Our drone's spray head hangs on the side of a box made of 0.8 mm aluminium sheet, and the wall alone is too limp for it. We want a stiffener between head and wall.

Measure y from the aircraft's centre, positive to the rear, and z from the wall's top edge. The head has a flat face with two M3 threads at y = -96 and -76, z = -9; its screws come from inside the box. The wall offers a third 3.4 mm hole at y = 15, same height. The wall's front end is at y = -111. A hose grommet begins at y = 57. Above z = 0 the tank's hangers stick out, so stay below.

The head weighs about 0.13 kg, centred some 30 mm ahead of its front screw. A hard landing multiplies that by nine, to 12 N. Expect pesticide drips. Yearly need: 30.

The wall needs bending stiffness behind the head, and a flat strip adds it cheaply. At 2 mm thick it is (2 / 0.8)³, about 16 times, as stiff as the same width of wall.

It runs from y = -104 to 48, inside the wall's front end and short of the grommet. The head's 12 N acts 30 mm ahead of its front screw, and its two screws are 20 mm apart. So the front one carries 12 x 50 / 20 = 30 N down and the rear one 18 N up. Even if the wall's front hole took the 30 N alone, that would be 30 / (3 x 0.8) = 12.5 N/mm², which is little for aluminium sheet. The strip, clamped to the wall at both holes, keeps it from kinking there. The third screw sits 91 mm behind the head's rear screw. It takes little of the load, but holds the strip's long end to the wall.

The strip is 15 mm high with its upper edge level with the wall's top. The three 3.4 mm holes lie 9 mm below that edge, which leaves 4.3 mm of metal under them.

Laser-cut 5052-H32 needs no bend here. The corners are rounded to 3 mm, and it is anodised black against the drips.

The model, in CadQuery:

```python
"""Spray rail. Stiffens the right wall under the spray head. It lies flat: x runs to the rear, and its upper edge is at y = 0."""

import cadquery as cq

M3_CLEAR = 3.4
TANK_Z = 106
RAIL_H, RAIL_T, RAIL_FRONT, RAIL_REAR, RAIL_SCREW_Y = 15, 2, -104, 48, 15
VALVE_Y = -114
VALVE_Z = 97
VALVE_SCREWS = (18, 38)
RAIL_HOLES = [*[VALVE_Y + y for y in VALVE_SCREWS], RAIL_SCREW_Y]

rail = (
    cq.Workplane("XY")
    .center((RAIL_FRONT + RAIL_REAR) / 2, -RAIL_H / 2)
    .rect(RAIL_REAR - RAIL_FRONT, RAIL_H)
    .extrude(RAIL_T)
    .edges("|Z")
    .fillet(3)
    .faces(">Z")
    .workplane(origin=(0, 0, RAIL_T))
    .pushPoints([(y, VALVE_Z - TANK_Z) for y in RAIL_HOLES])
    .hole(M3_CLEAR)
)

result = rail
```
